Two side rails of a manikin's floor frame are tied by this cross bar, which also takes the foot of the slanting brace that steadies the mast. From the bar's middle, the rails' inner faces lie 405.5 mm to each side on its centreline, are 25 mm high and spread by 15.5° each toward the front; the brace's foot plate, 120 × 60 mm, stands centrally and has two 11 mm holes for M10 bolts, 42 mm to each side. The brace presses down with up to 600 N, and on an uneven chamber floor the bar may hang free between the rails; the yearly need is two.

S235 channel of 60 × 25 mm with 6 mm walls suits both neighbours: it is as high as the rails and as wide as the foot plate, which therefore bears over both flanges. Rolled channel of this width and wall is 30 mm high as standard, so its flanges are first milled down by 5 mm. It is sawn, drilled, and painted after welding.

Hanging between the rails, the bar sees 600 × 811 / 4 = 122 N m. With a modulus of 1.73 cm³ that is 70 MPa, well under the yield of 235.

Both ends are mitred by 15.5° to lie flat against the spreading rails. The two bolt holes are 11 mm clearance holes. A thread cut in the 6 mm back would have only four turns of M10, so nuts go underneath, where the channel leaves 19 mm of height.

CAD program (build123d, mm):

```python
"""Middle bar, drawn upside down: its back lies on z = 0, its flanges point up, and the front is toward +y."""

import math
from functools import cache
from build123d import *

FRAME_H = 25
RAIL_W, RAIL_WALL, RAIL_L, RAIL_SPLAY = 50, 5, 815, 15.5
BAR_W, BAR_WALL = 60, 6
FRONT_BAR_Y, MIDDLE_BAR_Y, REAR_BAR_Y = -122, 220, 570
FRAME_REAR_Y, FRAME_REAR_HALF = REAR_BAR_Y + BAR_W / 2, 352
BASE_BOLT_PITCH, BASE_BOLT_Y = 132, 576
BASE_RAIL_L, TAIL_RAIL_L = 440, 600  # tail rail
FOOT_BOLT_X = 42
LEG_Y = 1170
X = Vector(1, 0, 0)
Z = Vector(0, 0, 1)


def sin(degrees):
    return math.sin(math.radians(degrees))


def cos(degrees):
    return math.cos(math.radians(degrees))


def tan(degrees):
    return math.tan(math.radians(degrees))


def facing(at, z, x=None):
    """A place at a point, with its z axis along z."""
    return Plane(origin=at, z_dir=z, x_dir=x).location


def hole(at, along, d, depth, **finish):
    return dict(at=tuple(at), along=tuple(along), d=d, depth=depth, **finish)


def drill(holes):
    """Drilled holes with their 118 degree point, tapped, reamed or countersunk."""
    for h in holes:
        r, point = h.get("ream", h["d"]) / 2, h["d"] / 2 / tan(59)
        side = [(h["tap"] / 2, 0), (h["tap"] / 2, h["tap_depth"]), (r, h["tap_depth"])] if "tap" in h else [(r, 0)]
        if "countersink" in h:
            side = [(h["countersink"] / 2, 0), (r, h["countersink"] / 2 - r)]
        section = Face(Wire.make_polygon([(u, 0, w) for u, w in [(0, -1), (side[0][0], -1), *side, (r, h["depth"] - point), (0, h["depth"])]]))
        add(facing(h["at"], h["along"]) * Solid.revolve(section, 360, Axis.Z), mode=Mode.SUBTRACT)


def channel(w, wall, x0, x1, start=0, end=0, holes=()):
    """Channel steel along x, its back on z = 0, with mitred ends."""
    with BuildPart() as bar:
        with BuildSketch(Plane.YZ.offset(x0 - w)):
            Rectangle(w, FRAME_H, align=(Align.CENTER, Align.MIN))
            with Locations((0, wall)):
                Rectangle(w - 2 * wall, FRAME_H, align=(Align.CENTER, Align.MIN), mode=Mode.SUBTRACT)
        section = bar.pending_faces[0]
        extrude(section, x1 - x0 + 2 * w, dir=X)
        split(bisect_by=Plane((x0, 0, 0), z_dir=(cos(start), -sin(start), 0)))
        split(bisect_by=Plane((x1, 0, 0), z_dir=(-cos(end), sin(end), 0)))
        drill(holes)
    return bar.part


def bar_half(y):
    """Half the clear width between the side rails."""
    return FRAME_REAR_HALF - RAIL_W / cos(RAIL_SPLAY) + (FRAME_REAR_Y - y) * tan(RAIL_SPLAY)


def cross_bar(y, bolts=()):
    return dict(w=BAR_W, wall=BAR_WALL, x0=-bar_half(y), x1=bar_half(y), start=-RAIL_SPLAY, end=RAIL_SPLAY, holes=[hole((x, y - at, 0), Z, 11, BAR_WALL + 5) for x, at in bolts])


BASE_BOLTS = [(k * BASE_BOLT_PITCH, BASE_BOLT_Y) for k in (-1, 0, 1)]
BRACE_BOLTS, LEG_BOLTS = ([(x, y) for x in (-FOOT_BOLT_X, FOOT_BOLT_X)] for y in (MIDDLE_BAR_Y, LEG_Y))
CHANNELS = {
    "left rail": dict(w=RAIL_W, wall=RAIL_WALL, x0=0, x1=RAIL_L, start=RAIL_SPLAY, end=0, holes=[]),
    "right rail": dict(w=RAIL_W, wall=RAIL_WALL, x0=0, x1=RAIL_L, start=-RAIL_SPLAY, end=0, holes=[]),
    "front bar": cross_bar(FRONT_BAR_Y),
    "middle bar": cross_bar(MIDDLE_BAR_Y, BRACE_BOLTS),
    "rear bar": cross_bar(REAR_BAR_Y, BASE_BOLTS),
    "base rail": dict(w=RAIL_W, wall=RAIL_WALL, x0=0, x1=BASE_RAIL_L, start=0, end=0, holes=[]),
    "tail rail": dict(w=RAIL_W, wall=RAIL_WALL, x0=0, x1=TAIL_RAIL_L, start=0, end=0, holes=[]),
}


@cache
def make_middle_bar():
    return channel(**CHANNELS["middle bar"])


result = make_middle_bar()
```
